Two upright soda-lime glass plates, 338 x 120 x 3 mm with 0.3 mm edge chamfers, are held apart by this strip at each end while a gel 1.0 mm thick and 308 mm wide is cast between them. The strip lies in the 15 mm beside the gel, seals the gel's side over the plates' full height, stays on one plate for good, and passes a clamping force of 29 N from plate to plate. It meets buffer and detergent, ethanol when the plates are wiped, and temperatures from 4 to 45 °C. The comb that forms the gel's wells hangs on the strips' top ends, level with the plates' tops. Each cell takes four, or 8,000 a year.

Ethanol and a permanent hold on glass decide the material. Polycarbonate suffers from solvents, and over 120 mm and 30 K it would grow about 0.2 mm more than the plate and strain the bond. Soda-lime glass matches the plate exactly, so the strip is cut from gauged 1 mm sheet and bonded on. The sheet's thickness sets the gel's thickness, with no grinding of the faces.

The strip is 120 mm long, as high as the plates, so it seals the gel's whole side and holds the comb at the height that gives the wells their depth. Its width is 14.5 mm, not the full 15: the inner edge lines up with the gel, and the outer edge stays 0.5 mm behind the plates' edges. That puts the cut edge behind their 0.3 mm chamfers, away from fingers and knocks while the plates are together. Once the loose plate is off, though, the strip stands 1 mm proud on the other, and raw edges could cut the hand that wipes it, so the edges of both faces have a 0.2 mm chamfer. Between the chamfers, the top ends keep a flat 0.6 mm wide for the comb to hang on. The corners are rounded to 1 mm, since sharp glass corners chip.

CAD program (build123d, mm):

```python
"""Spacer."""

from build123d import *

GLASS_X = 169
GLASS_HIGH = 120
GEL_X = 154
GEL_T = 1


def corners(sketch, *points):
    return [sketch.vertices().sort_by_distance((*point, 0))[0] for point in points]


SPACER_WIDTH = GLASS_X - GEL_X - 0.5  # its cut edge lies behind the plates' arrises
SPACER = [(0, 0, 1), (SPACER_WIDTH, 0, 1), (SPACER_WIDTH, GLASS_HIGH, 1), (0, GLASS_HIGH, 1)]
outline = SPACER
thickness = GEL_T
arris = 0.2  # the strip stands proud under the wiping hand once the loose plate is off

with BuildPart() as sheet:
    with BuildSketch() as sketch:
        Polygon(*[point[:2] for point in outline], align=None)
        for x, y, radius in (point for point in outline if len(point) == 3):
            fillet(corners(sketch, (x, y)), radius)
    extrude(amount=thickness)
    if arris:
        chamfer(sheet.edges().filter_by(Plane.XY), arris)

result = sheet.part
```
